A robot's battery box slides sideways onto an aluminium tray, and this part guides its rear wall. Datum is the tray's top and the plane of that wall, which is 415 mm long. The tray runs on 47.5 mm behind the wall; it is 426 mm wide, with edges folded down 43 mm. Two M6 bolts pass through it 15.5 mm behind the wall, 100 mm to each side of the middle. Each folded edge has two M4 nuts, 31.5 mm behind the wall and 15 and 28 mm below the top. Whoever pushes the box in may press it against the guide with 100 N. Water and grit get in; the yearly need is ten.

The guide line lies in the middle of the tray's sheet, where the tray can't be folded up, so a separate angle does it. I cut it from 2 mm 5052 and fold a lip 16 mm above the tray, along the wall's full 415 mm. It stands 0.5 mm behind the box: close enough to steer it, loose enough not to jam.

If 100 N acts at the lip's top over 50 mm of its length, the fold sees about 42 MPa, which the sheet carries easily.

The foot lies under the heads of the two M6 bolts. At each end an ear, 21 mm wide, folds down over the tray's edge with 0.1 mm to spare and takes the two M4 screws. The guide so stays square when the M6 bolts are out. Anodising protects it, with no paint for the box to scrape off.

CAD program (build123d, mm):

```python
"""Tray guide. z = 0 is the tray's top; the box's rear wall stands at x = -58.5, and behind it is toward -x."""

from build123d import *

TUBE_D = 20
RAIL_LOW = 138
BAY_X = 54
BAY_L = 230
BAY_W = 420
BEARER_T = 3
SHEET, EDGE_BREAK = 2, 0.3
BOX_L, BOX_W = (n - 2 * SHEET - 1 for n in (BAY_L, BAY_W))
GUIDE_H = 16
GUIDE_PLAY = 0.5
GUIDE_X = [BAY_X + s * (BOX_L / 2 + GUIDE_PLAY) for s in (-1, 1)]
GUIDE_EAR, GUIDE_EAR_LOW, GUIDE_EAR_PLAY, GUIDE_SCREWS = (-100, -79), 117, 0.1, [(-90, 125), (-90, 138)]
TRAY_W = 426
TRAY_BOLT = (-74, 100)
TRAY_Z = RAIL_LOW + TUBE_D / 2 + BEARER_T + SHEET
CUT = Mode.SUBTRACT


def xy(z=0):
    return Plane.XY.offset(z)


def xz(y=0):
    """The plane at y, with x and z as its coordinates. It looks toward -y."""
    return Plane.XZ.offset(-y)


def yz(x=0):
    return Plane.YZ.offset(x)


def both(half):
    return -half, half


def polygon(points):
    """The face of a polygon whose corners are (u, v) or (u, v, radius)."""
    area = sum(a[0] * b[1] - a[1] * b[0] for a, b in zip(points, [*points[1:], points[0]]))
    face = Face(Wire.make_polygon([Vector(p[0], p[1]) for p in points[::1 if area > 0 else -1]]))
    for p in points:
        if len(p) > 2 and p[2]:
            face = face.fillet_2d(p[2], [face.vertices().sort_by_distance((p[0], p[1], 0))[0]])
    return face


def prism(plane, points, amount, mode=Mode.ADD, each_way=False):
    with BuildSketch(plane) as sketch:
        add(polygon(points))
    extrude(sketch.sketch, amount, dir=plane.z_dir, both=each_way, mode=mode)


def discs(plane, points, d, amount, mode=Mode.ADD, each_way=False):
    with BuildSketch(plane) as sketch:
        with Locations(*[tuple(p) for p in points]):
            Circle(d / 2)
    extrude(sketch.sketch, amount, dir=plane.z_dir, both=each_way, mode=mode)


def holes(plane, points, d, reach=12):
    """Holes that reach so far to each side of the plane."""
    discs(plane, points, d, reach, CUT, True)


def strip(line, t, r=None):
    """The section of a sheet, t thick, that is bent along this middle line with the inside radius r."""
    r, line = r or t, [Vector(*p) for p in line]
    ways = [(b - a).normalized() for a, b in zip(line, line[1:])]
    sides = {1: [], -1: []}
    for p, u, v in zip(line, [ways[0], *ways], [*ways, ways[-1]]):
        mitre, turn = Vector(-u.Y - v.Y, u.X + v.X) / (1 + u.dot(v)), u.cross(v).Z
        for s, side in sides.items():
            q = p + mitre * (s * t / 2)
            side.append((q.X, q.Y, 0 if abs(turn) < 1e-6 else r if turn * s > 0 else r + t))
    return sides[1] + sides[-1][::-1]


def channel(plane, width, back, tips, t, half_length, r=None):
    """A U of this outside width: its back's outer face at the height back, its legs' ends at tips."""
    u, v = (width - t) / 2, back + (t / 2 if tips > back else -t / 2)
    prism(plane, strip([(-u, tips), (-u, v), (u, v), (u, tips)], t, r), half_length, each_way=True)


def mid(pair):
    return sum(pair) / 2


def span(pair):
    return pair[1] - pair[0]


def guide_screws():
    return [(x, z - TRAY_Z) for x, z in GUIDE_SCREWS]


def tray_guide_as_cut():
    """The angle behind the box; its ears reach down over the tray's edges."""
    lip = GUIDE_X[0] - SHEET / 2
    with BuildPart() as part:
        prism(xz(), strip([(GUIDE_EAR[0], SHEET / 2), (lip, SHEET / 2), (lip, GUIDE_H)], SHEET), BOX_W / 2, each_way=True)
        channel(yz(mid(GUIDE_EAR)), TRAY_W + 2 * (SHEET + GUIDE_EAR_PLAY), SHEET, GUIDE_EAR_LOW - TRAY_Z, SHEET, span(GUIDE_EAR) / 2)
        holes(xy(), [(TRAY_BOLT[0], y) for y in both(TRAY_BOLT[1])], 6.6, SHEET)
        holes(xz(), guide_screws(), 5, TRAY_W)
    return part.part


panel = tray_guide_as_cut()

with BuildPart() as part:
    add(panel)
    normals = {}
    for face in part.faces():
        for edge in face.edges().filter_by(lambda e: e.length > 4 * SHEET and not e.is_closed):
            normals.setdefault(edge, []).append(face.normal_at(edge @ 0.5))
    square = {edge: edge @ 0.5 for edge, (a, b) in normals.items() if a.get_angle(b) > 60}
    shut_in = lambda p: any(0 < (p - q).length < SHEET / 2 for q in square.values())  # where two walls meet inside a folded corner
    chamfer([edge for edge, middle in square.items() if not shut_in(middle)], EDGE_BREAK)

result = part.part
```
